Each slot of a motor's stator needs insulation between the copper coil and the earthed steel stack.

- Stack: 80 mm long, with sharp stamped edges at its ends.
- Slot, by radius from the motor's axis: from 21.75 mm, where it is 3.8 mm wide, to a floor at 30.5 mm, where it is 6.9 mm wide. The sides are straight and the floor's corners have a 1.5 mm radius. A 2 mm mouth opens to the bore.
- A separate closing strip shuts the mouth and will lap the insulation's inner faces.
- The coil runs straight for 3 mm beyond each end of the stack, then bends away to its head, which begins at 7 mm.
- Voltage: 400 V between phases, from a 600 V link.
- Class F, 155 °C; impregnated with resin afterwards.
- Every square millimetre taken is lost to copper.
- 180,000 a year.

I line the two sides and the floor with one U-shaped piece and leave the mouth to the closing strip. The material is DMD, polyester film between resin-filled polyester fleeces. The film insulates, the fleeces soak up resin, and the laminate is good for 155 °C. At 0.25 mm it takes only half a millimetre of the slot's width.

The legs end at a radius of 21.8 mm, just short of the tooth tips, so the strip can lap them from there on. The outer corners follow the slot's 1.5 mm radius, so the liner lies flat on the steel and gives the coil all the room there is.

It is 86 mm long and stands 3 mm out at each end. This covers the sharp edges and gives a creepage path, and it ends just where the coil begins to bend, with no length to spare. The blank is cut flat by laser and folded hot, so that it keeps its shape while the coil goes in.

CAD program (CadQuery, mm):

```python
"""Slot liner. Of DMD, class F: polyester film between two resin-filled polyester fleeces, good for 155 C."""

import math
import cadquery as cq

SHEETS = 160
SHEET_T = 0.5
STACK_L = SHEETS * SHEET_T
SLOTS = 18
TOOTH_W = 3.8
SLOT_TOP = 21.75
SLOT_FLOOR = 30.5
SLOT_CORNER = 1.5
LINER_T, LINER_CUFF = 0.25, 3


def lean(height, angle):
    return height * math.tan(math.radians(angle))


SLOT_LEAN = 180 / SLOTS


def slot_half(x, inset=0):
    """Half a slot's width at x, between teeth with parallel sides."""
    return lean(x, SLOT_LEAN) - (TOOTH_W / 2 + inset) / math.cos(math.radians(SLOT_LEAN))


def both_sides(half):
    """A whole outline from its half on +y."""
    return [(x, -y) for x, y in half] + half[::-1]


def slot_inside(inset, start):
    floor = SLOT_FLOOR - inset
    return (
        cq.Workplane("XY", origin=(0, 0, -LINER_CUFF))
        .polyline(both_sides([(start, slot_half(start, inset)), (floor, slot_half(floor, inset))]))
        .close()
        .extrude(STACK_L + 2 * LINER_CUFF)
        .faces(">X")
        .edges("|Z")
        .fillet(SLOT_CORNER - inset)
    )


LINER_TIP = SLOT_TOP + 0.05

liner = slot_inside(0, LINER_TIP).cut(slot_inside(LINER_T, SLOT_TOP - 1))

result = liner
```
